- Foot for one side of a tilting solar module on a raft's deck; two per module, 20 a year.
- Datum: the deck's outer edge and its surface; distances inward and up.
- Hinge screw with M8 thread at 60 in, 56 up. Clamp bolt M10 of a sloping strut at 430 in, 100 up. Both axes run along the deck's edge, and both neighbours lie against the same upright face.
- Three M6 bolts go down into the deck's bearer at 80, 240 and 400 in, all in one line.
- The deck ends at 470 in.
- A 30 x 30 x 3 angle along the deck's edge joins a module's two feet: its flat leg is welded to their outer ends, 35 in.
- In wind the strut pushes with up to 1.2 kN or pulls with 0.75, at 61 to 72 degrees to the deck.
- Salt spray; people step past it.

Two cross-bolted joints need an upright plate, and three deck bolts need a flat one. One bend in 5 mm 5052 gives both, with no weld between them, and the laser cuts every hole in the flat.

The piece is 425 long, inside the deck's edges. The web is only 36 high, and rises to a 20 mm radius lug round each pivot, so there is little to trip over. Left square, the web's two upper corners and the foot's free inner corner could cut an ankle or a hand, so they are rounded to 4 mm in the flat, and all edges are broken. The ledge outside the hinge's lug is 4.8 mm long, and has room for little more. The hinge's hole is 8.5 and the clamp's 10.5. Beside the clamp hole, 29.5 x 5 mm carry 1.2 kN at 8 MPa.

Uplift is harder on the foot. The bolts lie 27.5 from the web's middle, so 0.71 kN upward makes about 20 N m. Spread over some 100 mm of foot near the bolt, that is 47 MPa. The bend's inside radius is 8, which 5052 takes without cracking, and the bolt heads still sit on flat metal.

The model, in FreeCAD:

```python
"""Sleeper. Bent from plate: the foot lies on the deck, and the web stands at -x.

y counts from the raft's middle: the deck's outer edge is at y = -1200, and inward is +y. z = 0 is the deck's surface.
"""

import math
import FreeCAD as App
import Part
from FreeCAD import Vector

SCREW_STEP = 160
BAY_SCREW_Y = 960
CLEAR_6 = 6.6
MODULE_T = 40
TILT = 53
MODULE_EDGE = (-1220, 60)  # y and z of the lower front edge
MRAIL_T = 4
MRAIL_Z = -MODULE_T - MRAIL_T
BAR = 40
LOWER_BAR_Y = 130
LUG_W = 36
LUG_REACH = 65
SLEEPER_T, SLEEPER_R, SLEEPER_FOOT, SLEEPER_WEB, SLEEPER_LUG_R, SLEEPER_FROM, SLEEPER_TO = 5, 8, 25, 36, 20, -1165, -740
SLEEPER_CORNER = 4  # rounds the corners that people step past; all edges are broken too
STRUT_FOOT = (-770, 100)  # y and z of the clamp bolt
STRUT_SLOT = 10.5


def polar(r, degrees, centre=(0, 0)):
    return (centre[0] + r * math.cos(math.radians(degrees)), centre[1] + r * math.sin(math.radians(degrees)))


def drilled(at, along, d, depth):
    """The room that a drill leaves, to be subtracted."""
    return Part.makeCylinder(d / 2, depth, Vector(*at), Vector(*along))


BAY_SCREWS = [BAY_SCREW_Y + k * SCREW_STEP for k in (-1, 0, 1)]


def on_module(up, out):
    """y and z of a point so far up a module's slope and so far out of its glass."""
    return polar(out, TILT + 90, polar(up, TILT, MODULE_EDGE))


HINGE_AT = (LOWER_BAR_Y - BAR / 2 - LUG_REACH, MRAIL_Z - BAR + LUG_W / 2)
HINGE = on_module(*HINGE_AT)
SLEEPER_SCREWS = [-y for y in reversed(BAY_SCREWS)]
SLEEPER_BEND, PIVOT_HOLE = SLEEPER_R + SLEEPER_T, 8.5


def lines(*points):
    """Straight edges through points given as y and z."""
    return Part.makePolygon([Vector(0, y, z) for y, z in points]).Edges


def arc(r, start, end, centre):
    """An arc in the yz plane, between two angles in degrees."""
    return Part.Arc(*[Vector(0, *polar(r, a, centre)) for a in (start, (start + end) / 2, end)]).toShape()


def sleeper_web():
    """The upright of a sleeper, from the end of its bend upward, with the hinge's and the strut's lug."""
    shoulder = SLEEPER_WEB - SLEEPER_CORNER
    edges = lines((SLEEPER_FROM, SLEEPER_BEND), (SLEEPER_FROM, shoulder))
    edges.append(arc(SLEEPER_CORNER, 180, 90, (SLEEPER_FROM + SLEEPER_CORNER, shoulder)))
    last_y = SLEEPER_FROM + SLEEPER_CORNER
    for y, z in (HINGE, STRUT_FOOT):
        left, right = y - SLEEPER_LUG_R, y + SLEEPER_LUG_R
        edges += lines((last_y, SLEEPER_WEB), (left, SLEEPER_WEB), (left, z))
        edges.append(arc(SLEEPER_LUG_R, 180, 0, (y, z)))
        edges += lines((right, z), (right, SLEEPER_WEB))
        last_y = right
    edges += lines((last_y, SLEEPER_WEB), (SLEEPER_TO - SLEEPER_CORNER, SLEEPER_WEB))
    edges.append(arc(SLEEPER_CORNER, 90, 0, (SLEEPER_TO - SLEEPER_CORNER, shoulder)))
    edges += lines((SLEEPER_TO, shoulder), (SLEEPER_TO, SLEEPER_BEND), (SLEEPER_FROM, SLEEPER_BEND))
    web = Part.Face(Part.Wire(edges)).extrude(Vector(SLEEPER_T, 0, 0))
    holes = [drilled((0, y, z), (1, 0, 0), d, SLEEPER_T) for (y, z), d in ((HINGE, PIVOT_HOLE), (STRUT_FOOT, STRUT_SLOT))]
    return web.cut(holes)


heel = -SLEEPER_FOOT - SLEEPER_T
bend = (heel + SLEEPER_BEND, SLEEPER_BEND)  # x and z of the bend's axis


def section(x, z):
    return Vector(x, SLEEPER_FROM, z)


inner = [section(*polar(SLEEPER_R, a, bend)) for a in (270, 225, 180)]
outer = [section(*polar(SLEEPER_BEND, a, bend)) for a in (180, 225, 270)]
profile = Part.Wire([
    Part.Arc(*inner).toShape(),
    Part.LineSegment(inner[-1], outer[0]).toShape(),
    Part.Arc(*outer).toShape(),
    Part.LineSegment(outer[-1], section(SLEEPER_FOOT, 0)).toShape(),
    Part.LineSegment(section(SLEEPER_FOOT, 0), section(SLEEPER_FOOT, SLEEPER_T)).toShape(),
    Part.LineSegment(section(SLEEPER_FOOT, SLEEPER_T), inner[0]).toShape(),
])
sleeper = Part.Face(profile).extrude(Vector(0, SLEEPER_TO - SLEEPER_FROM, 0))

corner = Vector(SLEEPER_FOOT, SLEEPER_TO, SLEEPER_T / 2)
sleeper = sleeper.makeFillet(SLEEPER_CORNER, [e for e in sleeper.Edges if e.CenterOfMass.distanceToPoint(corner) < 0.001])  # the foot's free inner corner
sleeper = sleeper.fuse(sleeper_web().translated(Vector(heel, 0, 0))).removeSplitter()
sleeper = sleeper.cut([drilled((0, y, 0), (0, 0, 1), CLEAR_6, SLEEPER_T) for y in SLEEPER_SCREWS])

result = sleeper
Part.show(result)
```
